This upright plate ties together the lifting carriage of a pallet stacker; each fork loads it with 6.9 kN, 600 mm ahead of its front face. With y from the middle and z from the forks' top, 32 mm heel blocks are welded to its front at |y| = 145 to 375 from z = −60 up, tapering above z = 15 to |y| = 220 to 300 at z = 130, and to its back roller plates at |y| = 192 to 212, z = 10 to 320, and a bar at z = 90 to 110. Lowered, the plate and its heel blocks straddle two legs 130 mm wide at y = ±260, their tops at z = −12. Ball bushes with 42 mm flanges, four M4 on 32 mm each, sit in front at (±190, 375) and (±368, 76); their pins slide back with 18 mm washers. It also holds an M12 x 1 switch at (55, 30), a camera with its lead at (0, −30) on M5 84 apart, and a box at (0, 200) on M5 136 apart.

The forks sit further out than the roller plates, so the plate is twisted between them. With the 32 mm heel block welded on, 20 mm of S355 makes a section 52 thick and, next to the roller plate, about 124 high above the leg. The fork's 4.1 kN m then gives about 48 MPa in torsion.

- The notches over the legs are 144 wide and reach z = −6, leaving 7 at each side and 6 above. Their corners have R6 to ease the peak, estimated at 241 MPa and still to be tested. They are the plate's weak spot.
- The plate is 790 wide and 457 high, to reach round the outermost bushes and over the upper ones.
- Four 20 mm holes let the pins and their 18 mm washers move back.
- The M4 threads are blind, 12 deep, which the thickness allows.

It is laser cut, then drilled and tapped, with its edges broken on both faces.

The part in FreeCAD (millimetres):

```python
"""Carriage plate, drawn flat: x is the brief's y, y is its z, and the front face lies at z = 20."""

import math
import FreeCAD as App
import Part
from FreeCAD import Vector

LEG_Y = 260
BACK_T = 20
BACK_HALF = 395
BACK_TOP = 397
BACK_R = 55
FORK_W = 180
FORK_H = 60
FORK_T = 6
LEG_WAY_R = 6  # corners of the notch over each leg
RIB_T = 12
RIB_Y = FORK_W / 2 - FORK_T - RIB_T / 2
FLAP_PINS = [(s * y, z) for y, z in ((190, 375), (368, 76)) for s in (-1, 1)]
BUSH_PCD = 32
BUSH_TAPPED = 12
FLAP_WAY = 20
JUNCTION_Z, JUNCTION_SCREWS, EYE_CAMERA_Z, CAMERA_SCREWS = 200, 136, -30, 84
FLAP_SWITCH = (55, 30)  # low, where an empty pallet's deck pushes the sprung plate that the sliding pins carry
PITCH = {3: 0.5, 4: 0.7, 5: 0.8, 6: 1, 8: 1.25, 10: 1.5, 12: 1.75, 16: 2}
SIDES = (-1, 1)


def polar(r, degrees):
    return r * math.cos(math.radians(degrees)), r * math.sin(math.radians(degrees))


def circle_of(pcd, count, start=0):
    return [polar(pcd / 2, start + k * 360 / count) for k in range(count)]


def upright_edges(shape):
    return [e for e in shape.Edges if e.BoundBox.ZLength > BACK_T / 2]


def holes(d, spots, low, high):
    return [Part.makeCylinder(d / 2, abs(high - low), Vector(x, y, min(low, high))) for x, y in spots]


def blind_threads(m, spots, face, depth):
    """Tapped to depth (negative: downwards), drilled three pitches further."""
    tapped = holes(m, spots, face, face + depth)
    drilled = holes(round(m - PITCH[m] + 0.01, 1), spots, face + depth, face + depth + math.copysign(3 * PITCH[m], depth))
    return tapped + drilled


CAMERA_HOLES = [(s * CAMERA_SCREWS / 2, EYE_CAMERA_Z) for s in SIDES]
JUNCTION_HOLES = [(s * JUNCTION_SCREWS / 2, JUNCTION_Z) for s in SIDES]
BUSH_SCREWS = circle_of(BUSH_PCD, 4, 45)
BUSH_HOLES = [(y + u, z + v) for y, z in FLAP_PINS for u, v in BUSH_SCREWS]


def leg_way(y):
    """The notch that lets the lowered carriage straddle a leg."""
    w, h = 2 * RIB_Y - RIB_T, 2 * (FORK_H - FORK_T)
    box = Part.makeBox(w, h, BACK_T, Vector(y - w / 2, -FORK_H - h / 2, 0))
    return box.makeFillet(LEG_WAY_R, upright_edges(box))


back = Part.makeBox(2 * BACK_HALF, BACK_TOP + FORK_H, BACK_T, Vector(-BACK_HALF, -FORK_H, 0))
back = back.makeFillet(10, [e for e in upright_edges(back) if e.CenterOfMass.y < 0])
back = back.makeFillet(BACK_R, [e for e in upright_edges(back) if e.CenterOfMass.y > BACK_TOP - 1])

cuts = [leg_way(s * LEG_Y) for s in SIDES]
cuts += holes(FLAP_WAY, FLAP_PINS, 0, BACK_T)
cuts += blind_threads(4, BUSH_HOLES, BACK_T, -BUSH_TAPPED)
cuts += holes(12, [FLAP_SWITCH], 0, BACK_T)
cuts += holes(5, CAMERA_HOLES + JUNCTION_HOLES, 0, BACK_T)
cuts += holes(FLAP_WAY, [(0, EYE_CAMERA_Z)], 0, BACK_T)  # the camera's lead

result = back.cut(cuts)
Part.show(result)
```
